A drive belt on a linear axis is fixed at both ends in whole teeth of 3 mm, so each unit comes out a little long. This piece moves the free wheel's axle to take up the slack, and holds it there.

- It works in a 14 mm round hole in a plate 3 mm thick; the hole's centre is the datum.
- The axle is an M5 screw that comes from the front and must be held by this piece. It passes through a 24 mm spacer that bears on the plate's front, and clamps with about 2 kN.
- At least 6 mm of belt must be taken up. Moving the axle 1 mm takes up 2 mm.
- The belt pulls 80 N on the axle at rest and 210 N at most.
- A dealer sets it from behind with a common spanner, in an opening 36 mm high.
- Yearly need: 200, for dry indoor use.

An eccentric nut does both jobs. Turned by its hexagon it moves the axle, and once the axle screw is tight it is locked by friction.

It is made from 19 mm stainless 303 hexagon bar, with the collar and ends turned and the M5 hole drilled and tapped in a jig. The hexagon is 6 mm thick and overlaps the 14 mm hole by 2.5 mm at the flats.

The thread is 2.5 mm off centre. Half a turn moves the axle 5 mm and takes up 10 mm of belt, against the 6 mm asked. At rest the belt turns it back with at most 80 x 2.5 = 200 N mm, and at 210 N with 525 N mm. Friction under the hexagon alone holds about 2000 N x 0.15 x 8 mm = 2400 N mm.

The 13.8 mm collar is 2.5 mm long, 0.5 mm less than the plate, so the spacer clamps the plate and not the collar. The hole runs through both, 8.5 mm for the M5 thread.

The model, in CadQuery:

```python
"""Tensioner. Tapped M5, it is the nut of the idler's axle: that screw clamps the plate between it and the idler's spacer."""

import math

import cadquery as cq

TENSIONER_HOLE = 14
BEARING_BORE = 5
LEAD_IN = 0.3
SPACER_H = 6
COLLAR_H = 2.5
TENSIONER_AF, TENSIONER_COLLAR, TENSIONER_THROW = 19, TENSIONER_HOLE - 0.2, 2.5  # half a turn moves the idler 5 and takes up 10 of belt
across_flats = TENSIONER_AF
collar_d = TENSIONER_COLLAR
lead_in = LEAD_IN
throw = TENSIONER_THROW
bore = BEARING_BORE

bush = (
    cq.Workplane("XY")
    .polygon(6, across_flats / math.cos(math.pi / 6))
    .extrude(SPACER_H)
    .faces(">Z")
    .workplane()
    .circle(collar_d / 2)
    .extrude(COLLAR_H)
    .faces(">Z")
    .edges()
    .chamfer(lead_in)
    .faces(">Z")
    .workplane()
    .pushPoints([(throw, 0)])
    .hole(bore)
)

result = bush
```
